Two aluminium T-slot rails run along a robot's deck, and each of their four ends is a sharp open profile at the deck's edge. We want an end piece that closes the slot and won't catch clothing or straps. 240 a year, outdoors.

Datum: the middle of the rail's end face, at the deck's top surface. The rail is 36 wide and 11 high, and its upper edges are rounded to 6. Its slot is 8.2 wide at the mouth and opens into a chamber 16 wide, from 3 to 8.8 high. The first rail screw is 58 mm in.

The deck stops flush with the rail. Beyond it the shell's top lies 7.26 mm below the deck's surface, free for 60 mm outward; on one side, from 13 mm beside the datum, it slopes away. The gap under the deck's edge should be hidden there too. Nothing is carried, but feet will kick it.

The piece carries no load and has an awkward shape, so it is sintered in PA12 and painted.

It continues the rail's 36 × 11 outline, with the same 6 mm rounding on top, for 42 mm and ends in a half round of 18 mm radius, so a strap slides off. Below deck level it goes on down by 6.96 mm. That covers the deck's edge and stops 0.3 mm above the shell's flat, so it hides the gap without lifting the rail.

A tongue fixes it, 18 mm long, in the slot's chamber. It measures 15.5 × 5.3 mm against the chamber's 16 × 5.8. The 0.5 mm of play allows for the spread of printing and paint, and adhesive fills it. The lips above the chamber hold the tongue down when someone kicks the end upward. A 0.6 mm chamfer leads it in, and it stops well short of the first rail screw.

CAD program (CadQuery, mm):

```python
"""Rail end."""

import cadquery as cq

PLATE = 4.76
GASKET_GAP = 2.5
RAIL_W = 36
RAIL_H = 11
RAIL_END = 42
RAIL_ROOM = 16
RAIL_FLOOR = 3
RAIL_LIP = 2.2
TONGUE_PLAY = 0.5  # of the printed and painted rail ends in the T-slot; the glue fills it
END_VIEW = "YZ"  # y across, z up

drop = PLATE + GASKET_GAP - 0.3
end = (
    cq.Workplane("XY", origin=(0, 0, -drop))
    .moveTo(0, -RAIL_W / 2)
    .lineTo(RAIL_END - RAIL_W / 2, -RAIL_W / 2)
    .threePointArc((RAIL_END, 0), (RAIL_END - RAIL_W / 2, RAIL_W / 2))
    .lineTo(0, RAIL_W / 2)
    .close()
    .extrude(drop + RAIL_H)
    .faces(">Z")
    .edges("not <X")
    .fillet(6)
)

# tongue in the T-slot
tongue = (
    cq.Workplane(END_VIEW, origin=(0, 0, (RAIL_FLOOR + RAIL_H - RAIL_LIP) / 2))
    .rect(RAIL_ROOM - TONGUE_PLAY, RAIL_H - RAIL_FLOOR - RAIL_LIP - TONGUE_PLAY)
    .extrude(-18)
    .edges("|X")
    .fillet(1)
    .faces("<X")
    .edges()
    .chamfer(0.6)
)

result = end.union(tongue)
```
